The rotating bell of a small brushless motor has an aluminium cap on top. Below it, this part holds the magnets and closes their magnetic circuit.

Measured down from the cap's shoulder:
- The cap's spigot, 27.87 mm h7, enters from above; the cap's rim is 30 mm across.
- Fourteen magnets, each 4 mm wide, lie from 2 to 9 mm. Their outer faces sit on a 27.76 mm circle and are bonded. Each gives about 1.2 T.
- The fixed foot of the motor begins at 12 mm, and wires leave above it.
- Torque 0.2 N m, speed up to 26,000 rpm, air from -10 °C.

Every gram turns with the rotor. 1,600 are needed a year, and the outside is exposed to weather.

Half of each magnet's flux returns through the ring on either side, so the ring must be magnetic steel and thick enough. With a 1.1 mm wall and 10 mm height, 1.2 T × 2 × 7 mm spreads to 1.5 T, which S355 carries. A 0.8 mm wall would see 2.1 T and saturate.

The ring is turned from tube and nickel-plated against rust. Its outside is 30 mm, flush with the cap. At 10 mm high it covers the magnets with 1 mm below them, and leaves 2 mm over the foot for the wires.

The bore is 27.8 mm. That gives 0.02 mm for adhesive behind the magnets and a nominal 0.07 mm press on the spigot. In frost aluminium shrinks more than steel. After 30 °C of cooling and the whole h7 tolerance, about 0.04 mm is left, less the bore's own tolerance. A 0.3 mm chamfer at the top of the bore starts the press.

The model, in build123d:

```python
"""Flux ring. z runs up from the underside of the motor's foot; the cap's shoulder rests on the ring's top, at z = 15.5."""

from build123d import *

BELL_D, RING_Z, RING_H = 30, 5.5, 10
RING_WALL = 1.1
RING_BORE = BELL_D - 2 * RING_WALL
LEAD_IN = 0.3
LOW = (Align.CENTER, Align.CENTER, Align.MIN)

with BuildPart() as ring:
    with Locations((0, 0, RING_Z)):
        Cylinder(BELL_D / 2, RING_H, align=LOW)
    Hole(RING_BORE / 2)
    chamfer(ring.edges().filter_by(GeomType.CIRCLE).group_by(Axis.Z)[-1].sort_by(SortBy.RADIUS)[0], LEAD_IN)

result = ring.part
```
